At the outer end of a drone's sheet-metal arm, a solid seat must carry the motor and close the box. The motor's plug is fitted by hand from below, just inward of this seat, through an opening in the arm's floor that runs on under it.

Datum: the motor's axis and the top of the arm's floor; x runs outward.

- Arm: 40 mm wide and 31 high inside, ending at x 26. M3 screws through its sides at x -11 and 12, height 7.5.
- Motor: four M4 screws on a 32 mm circle, put in from below. Spacers 8 mm in diameter stand on the seat's top.
- Lead bush in the roof at x -22.5, flange 22 mm.
- End plate: M3 screws 11 mm off centre at heights 6 and 23; a 10 mm lamp at height 17.5.
- The floor is open under the seat, 32 mm wide.
- Load: 95 N of thrust, 4 N m of torque.
- 240 a year.

Hand and screwdriver come from below and the leads from the arm, so the seat is a cap: roof, two sides and an end wall, open downward and toward the body. It is milled from 6061 from below, 48 mm long, and its 32 mm pocket lines up with the opening in the floor.

All walls are 4 mm, which gives the M3 screws eight turns of thread without bosses. As a beam over the pocket, the roof sees 95 × 32 / 4 = 760 N mm. Through its holes about 21 mm of length remain, which makes 13.5 MPa.

The spacers stand directly over the roof, so the motor screws clamp metal all the way. A notch of 22.6 mm at the inner edge clears the bush's flange. A 16 mm hole in the roof and one in each side save weight. The pocket's 4.5 mm corners suit a 9 mm cutter.

The part in CadQuery (millimetres):

```python
"""Arm tip. The motor's seat: open below and toward the body; z = 0 lies on the arm's floor."""

import cadquery as cq

SIDES = (-1, 1)
CORNERS = ((1, 1), (-1, 1), (-1, -1), (1, -1))  # signs of x and y for the four motor screws
CLEAR = {2: 2.4, 3: 3.4, 4: 4.5}  # clearance holes
PIVOT_R, ROTOR_R = 326, 650
MOTOR_X = ROTOR_R - PIVOT_R
ARM_INSIDE_H = 31
ARM_INSIDE_W = 40
ARM_END = 350
SIDE_SCREW_H = 7.5
TIP_START, TIP_WALL, TIP_SCREW_X, TIP_CORNER_R = 302, 4, (313, 336), 4.5
TIP_HOLE_D, TIP_HOLE_H = 16, 16  # they save weight
LAMP_H = 17.5
ARM_LAMP_D = 10
CAP_SCREWS = [(s * 11, h) for s in SIDES for h in (6, 23)]
LEAD_R = 22.5
LEAD_NOTCH_D = 22.6
MOTOR_PCD = 32
MOTOR_SCREWS = [(a * MOTOR_PCD / 8 ** 0.5, b * MOTOR_PCD / 8 ** 0.5) for a, b in CORNERS]

length, half = ARM_END - TIP_START, ARM_INSIDE_W / 2

pocket = (
    cq.Workplane("XY")
    .box(length + 10, ARM_INSIDE_W - 2 * TIP_WALL, ARM_INSIDE_H - TIP_WALL, centered=(False, True, False))
    .edges("|Z")
    .fillet(TIP_CORNER_R)
    .translate((ARM_END - MOTOR_X - TIP_WALL - (length + 10), 0, 0))
)
side_holes = (
    cq.Workplane("XZ")
    .pushPoints([(x - MOTOR_X, SIDE_SCREW_H) for x in TIP_SCREW_X])
    .circle(3 / 2)
    .extrude(half, both=True)
)
side_windows = cq.Workplane("XZ").center(0, TIP_HOLE_H).circle(TIP_HOLE_D / 2).extrude(half, both=True)

tip = (
    cq.Workplane("XY")
    .box(length, ARM_INSIDE_W, ARM_INSIDE_H, centered=(False, True, False))
    .translate((TIP_START - MOTOR_X, 0, 0))
    .cut(pocket)
    .copyWorkplane(cq.Workplane("XY", origin=(0, 0, ARM_INSIDE_H)))
    .pushPoints(MOTOR_SCREWS)
    .hole(CLEAR[4])
    .pushPoints([(-LEAD_R, 0)])
    .hole(LEAD_NOTCH_D)  # round the bush's flange
    .pushPoints([(0, 0)])
    .hole(TIP_HOLE_D)
    .cut(side_windows)
    .cut(side_holes)
    .copyWorkplane(cq.Workplane("YZ", origin=(ARM_END - MOTOR_X, 0, 0)))
    .pushPoints(CAP_SCREWS)
    .circle(3 / 2)
    .cutBlind(-(TIP_WALL + 1))
    .pushPoints([(0, LAMP_H)])
    .circle(ARM_LAMP_D / 2 + 0.1)
    .cutBlind(-TIP_WALL)
)

result = tip
```
